Slag and small cut pieces from a laser cutter fall into a cart under its frame. Design the cart's tub. Measure x from the machine's middle, y forward from the rear stop, z from the floor (mm).
- Chutes end at x ±400, z 180, from y 145 to 2885; the tub rolls out to the front beneath them.
- Separate end plates close the tub. They must stand under cross members at y -105 to 45 and 2895 to 3045.
- Guide skirts hang at x ±526, z 120 to 190. The gap to them should be small, as it leaks extraction air.
- Three axles, 980 long and 1100 apart, carry the tub at z 55. Wheels of 80 diameter run at x 494 to 520.
- Contents: at most a whole 12 mm sheet in pieces, 295 kg.
- Emptied daily by hand, then pushed back between the skirts.
- 200 a year.

A long, shallow trough has to pass under the chutes, collect everything and nearly fill the space between the skirts. One blank of 1.5 mm DC01, folded four times, gives floor, walls and rims without a seam for slag to leak through.

The walls are 113 mm high. Their tops run at z 168, 12 mm under the chutes. The tub is 980 mm wide, as the axles are, so the wheels turn outside it with 4 mm to spare. A length of 2970 mm puts both ends under the cross members. How far the thin floor sags under 295 kg is to be tested.

The rims reach 30 mm outward. They stiffen the walls between the axles, keep slag off the wheels and leave only 6 mm to each skirt. So that the cart finds this gap again, the rims taper by 15 mm over their last 100 mm at the rear.

Hands meet the long edges daily; they are broken by 0.3 mm. Left square, the four end corners of the rims would be sharp points, which can cut a hand or a shin. They are rounded by 5 mm in the blank, and the broken edge runs on around them.

The part in FreeCAD (millimetres):

```python
"""Cart tub. It rolls on the floor; its rims taper at the rear to find the way between the guide skirts.

The origin lies at mid-length on the underside of the tub: 1485 forward of the rear stop and 55 above the floor.
"""

import math
import FreeCAD as App
import Part
from FreeCAD import Vector

THIN = 1.5
EDGE_BREAK = 0.3  # on cut edges that a hand meets
LONG_BEND = 5
FINGER_GAP = 25
CART_W = 980
CART_L = 2970
CART_H = 113
CART_RIM = 30
RIM_CORNER = 5  # a square corner would cut a hand or a shin


def outline(points, y):
    """A face across the y axis through corners (x, z) or, where square, (x, z, radius)."""
    corners = [Vector(p[0], y, p[1]) for p in points]
    arcs, ends = [], []
    for i, point in enumerate(points):
        corner = corners[i]
        if len(point) > 2:
            radius = point[2]
            before = (corners[i - 1] - corner).normalize() * radius
            after = (corners[(i + 1) % len(corners)] - corner).normalize() * radius
            middle = corner + (before + after) * (1 - math.sqrt(0.5))
            arcs.append(Part.Arc(corner + before, middle, corner + after).toShape())
            ends.append((corner + before, corner + after))
        else:
            arcs.append(None)
            ends.append((corner, corner))
    edges = []
    for i, arc in enumerate(arcs):
        if arc:
            edges.append(arc)
        edges.append(Part.makeLine(ends[i][1], ends[(i + 1) % len(ends)][0]))
    return Part.Face(Part.Wire(edges))


def symmetric(half):
    return half + [(-p[0], *p[1:]) for p in reversed(half)]


rim, rear = CART_W / 2 + CART_RIM, -CART_L / 2

# The folded sheet
outside = symmetric([
    (rim, CART_H - THIN),
    (CART_W / 2, CART_H - THIN, LONG_BEND),
    (CART_W / 2, 0, LONG_BEND + THIN),
])
inside = symmetric([
    (rim, CART_H),
    (CART_W / 2 - THIN, CART_H, LONG_BEND + THIN),
    (CART_W / 2 - THIN, THIN, LONG_BEND),
])
tub = outline(outside + inside[::-1], rear).extrude(Vector(0, CART_L, 0))

# The taper of the rims
for s in (1, -1):
    corners = [
        Vector(s * rim, rear + 100, CART_H - THIN),
        Vector(s * rim, rear, CART_H - THIN),
        Vector(s * (rim - 15), rear, CART_H - THIN),
    ]
    taper = Part.Face(Part.makePolygon(corners + corners[:1]))
    tub = tub.cut(taper.extrude(Vector(0, 0, THIN)))

# The end corners of the rims, rounded in the blank
rim_corners = [
    e for e in tub.Edges
    if e.Length < THIN + 0.01 and abs(abs(e.CenterOfMass.y) - CART_L / 2) < 0.01
]
tub = tub.makeFillet(RIM_CORNER, rim_corners)

# The long cut edges, at both ends and along the rims; the chamfers run on around the bends and corners
cut_edges = [
    e for e in tub.Edges
    if e.Length > FINGER_GAP
    and (abs(abs(e.CenterOfMass.y) - CART_L / 2) < 0.01 or abs(e.CenterOfMass.x) > rim - 15)
]
result = tub.makeChamfer(EDGE_BREAK, cut_edges)
Part.show(result)
```
